Pumps, valves and a lifting cylinder in a cabinet's base are all serviced from the front, through an opening that this cover closes. Datum: the opening's centre.

- 20 covers a year.
- Opening: 560 x 287 mm between aluminium profiles.
- Behind it are four blocks with M5 threads at (±160, ±134) mm. Their faces lie 7 mm behind the frame's front face, and the cover, apart from screw heads and nameplate, should not stand proud of the frame.
- The screws are M5 x 16; the blocks are 15 mm deep.
- It comes off whole, straight forwards, leaving the opening free.
- A 116 x 52 mm nameplate is glued on the front, centred at (156, 67) mm.
- No load but its own weight and a knock from a knee; 15 to 30 °C.

Because the whole opening must come free, the cover sits inside the frame instead of in its slots, and only four screws hold it. A laser would melt the edges of ABS this thick and give off hydrogen cyanide, so I have it routed from flat 6 mm sheet. On blocks 7 mm back, that leaves its face 1 mm behind the frame's, and 10 mm of each screw in the block.

It measures 559 x 286 mm, a gap of 0.5 mm all round. ABS outgrows aluminium by about 0.06 mm per metre and kelvin, so the width closes its 1 mm of total gap after some 30 K; the room varies by 15 K.

The holes are 5.5 mm for M5, 9 mm from the upper and lower edges, where the blocks put them. A sheet this size weighs 559 x 286 x 6 mm³ x 1.05 g/cm³ = 1.0 kg, easily held in one hand. Corners get a 1 mm radius to follow the square opening.

The model, in FreeCAD:

```python
"""Service panel."""

import FreeCAD as App
import Part
from FreeCAD import Vector

WIDTH = 610
PROFILE = 25
FLOOR_RAIL, BEARER_RAIL = (55.5, 367.5)
RAIL_L = WIDTH - 2 * PROFILE
PANEL_T = 6
BASE_H = BEARER_RAIL - FLOOR_RAIL - PROFILE
SERVICE_SCREW_X = 160
SERVICE_GAP = 0.5
BLOCK_H = 19
CLEAR = {3: 3.6, 4: 4.5, 5: 5.5, 6: 6.6}


def square(x, y):
    return [(i * x, j * y) for i in (-1, 1) for j in (-1, 1)]


SERVICE_SCREWS = square(SERVICE_SCREW_X, BASE_H / 2 - BLOCK_H / 2)
size = (RAIL_L - 2 * SERVICE_GAP, BASE_H - 2 * SERVICE_GAP)
thickness = PANEL_T
holes = [(CLEAR[5], SERVICE_SCREWS)]
corner = 1

part = Part.makeBox(*size, thickness, Vector(-size[0] / 2, -size[1] / 2, 0))
upright = [e for e in part.Edges if e.BoundBox.ZLength > thickness / 2]
part = part.makeFillet(corner, upright)
for d, places in holes:
    part = part.cut([Part.makeCylinder(d / 2, thickness, Vector(x, y, 0)) for x, y in places])

result = part
Part.show(result)
```
